Between a track wheel's hub gear and the gear of a scrubbing brush, this gear passes the drive on so that both turn the same way. The hub gear has 39 teeth, module 1.5, shift -0.3, at 40.5 mm centres; the brush gear has 15 teeth, shift +0.3, at 23.35 mm. It spins at 58 rpm on a fixed 6 mm stainless pin, between a boss face at 4.2 mm and the underside of the pin's 10 mm head at 15.4 mm, with the wheel's web at 18 mm, all from the frame's outer face. A jammed brush loads each mesh with 171 N. There is sandy pool water and no grease; 60,000 a year.

Centres of 40.5 mm against a 39-tooth gear leave 15 teeth, and a shift of +0.3 suits both neighbours and avoids undercut. In the worse direction of turning, the two tooth loads add up on the pin to about 340 N.

Acetal runs on stainless steel with water as its only lubricant, so I leave out a separate bush. The bore is 10.7 mm long, and at the jam load that gives 340 / (6 x 10.7) = 5.3 MPa. It tapers from 6.4 to 6.2 mm for the mould's core pin.

The teeth are 12 mm wide and start 0.3 mm clear of the boss. A solid blank would sink and distort the teeth, so a ring-shaped recess separates an 11 mm hub from the toothed rim and leaves a 2.5 mm floor. The hub stops 0.2 mm under the pin's head, which sits down inside the rim and clear of the wheel. The flat back takes the gate.

The model, in FreeCAD:

```python
"""Intermediate gear."""

import math
import FreeCAD as App
import Part
from FreeCAD import Vector

WEB = (18, 21)
MODULE = 1.5
SMALL_TEETH = 15
SHIFT = 0.3
BACKLASH = 0.3
GEAR_FACE = (4.5, 16.5)
STUB_D = 6
STUB_HEAD = WEB[0] - 2.6


def slope(angle):
    return math.tan(math.radians(angle))


def polar(r, angle):
    return r * math.cos(math.radians(angle)), r * math.sin(math.radians(angle))


def ruled(low, high):
    """A straight loft through like outlines, whose flats stay planes."""
    faces = [Part.Face(Part.Wire(low)), Part.Face(Part.Wire(high))]
    for a, b in zip(low, high):
        straight = isinstance(a.Curve, Part.Line) and isinstance(b.Curve, Part.Line)
        if straight and a.Curve.Direction.cross(b.Curve.Direction).Length < 1e-9:
            a0, a1 = [v.Point for v in a.Vertexes]
            b0, b1 = [v.Point for v in b.Vertexes]
            faces.append(Part.Face(Part.makePolygon([a0, a1, b1, b0, a0])))
        else:
            faces.append(Part.makeRuledSurface(a, b))
    return Part.Solid(Part.Shell(faces))


def post(x, y, root, tip, d, draft=0.6):
    """A boss or cored hole of diameter d at its root, drafted toward its tip."""
    long = abs(tip - root)
    return Part.makeCone(d / 2, d / 2 - long * slope(draft), long, Vector(x, y, root), Vector(0, 0, tip - root))


def gear_outline(teeth, shift, z, thin=0):
    """Involute teeth of 20 degrees, the first on X."""
    pitch, angle = MODULE * teeth / 2, math.radians(20)
    base, root, tip = pitch * math.cos(angle), pitch - MODULE * (1.25 - shift) - thin, pitch + MODULE * (1 + shift) - thin - 0.08
    involute = lambda r: math.tan(math.acos(base / r)) - math.acos(base / r)
    wide = (MODULE * (math.pi / 2 + 2 * shift * math.tan(angle)) - BACKLASH / 2) / (2 * pitch) + involute(pitch)
    flank = [(r, math.degrees(wide - involute(max(r, base)) - thin / base))
             for r in (root, base, *(base + (tip - base) * k for k in (0.2, 0.55, 1)))]

    def line(a, b):
        return Part.LineSegment(a, b).toShape()

    def spline(points):
        curve = Part.BSplineCurve()
        curve.interpolate(points)
        return curve.toShape()

    edges = []
    for k in range(teeth):
        at = lambda r, a: Vector(*polar(r, k * 360 / teeth + a), z)
        up, down = [at(r, -a) for r, a in flank], [at(r, a) for r, a in flank[::-1]]
        edges += [line(*up[:2]), spline(up[1:]), line(up[-1], down[0]), spline(down[:-1]), line(*down[-2:]),
                  line(down[-1], at(root, 360 / teeth - flank[0][1]))]
    return edges


def gear(teeth, shift, root, tip):
    return ruled(gear_outline(teeth, shift, root), gear_outline(teeth, shift, tip, abs(tip - root) * slope(0.6)))


def small_gear():
    """Fifteen teeth, with a guard ring toward the wheel's web."""
    return gear(SMALL_TEETH, SHIFT, *GEAR_FACE).fuse(post(0, 0, GEAR_FACE[1], WEB[0] - 0.7, 19))


p = small_gear()
p = p.cut(post(0, 0, WEB[0], GEAR_FACE[0] + 2.5, 15.4, 2).cut(post(0, 0, GEAR_FACE[0] + 2.5, STUB_HEAD - 0.2, 11, 2)))
p = p.cut(post(0, 0, GEAR_FACE[0], WEB[0], STUB_D + 0.4, 0.55))

result = p
Part.show(result)
```
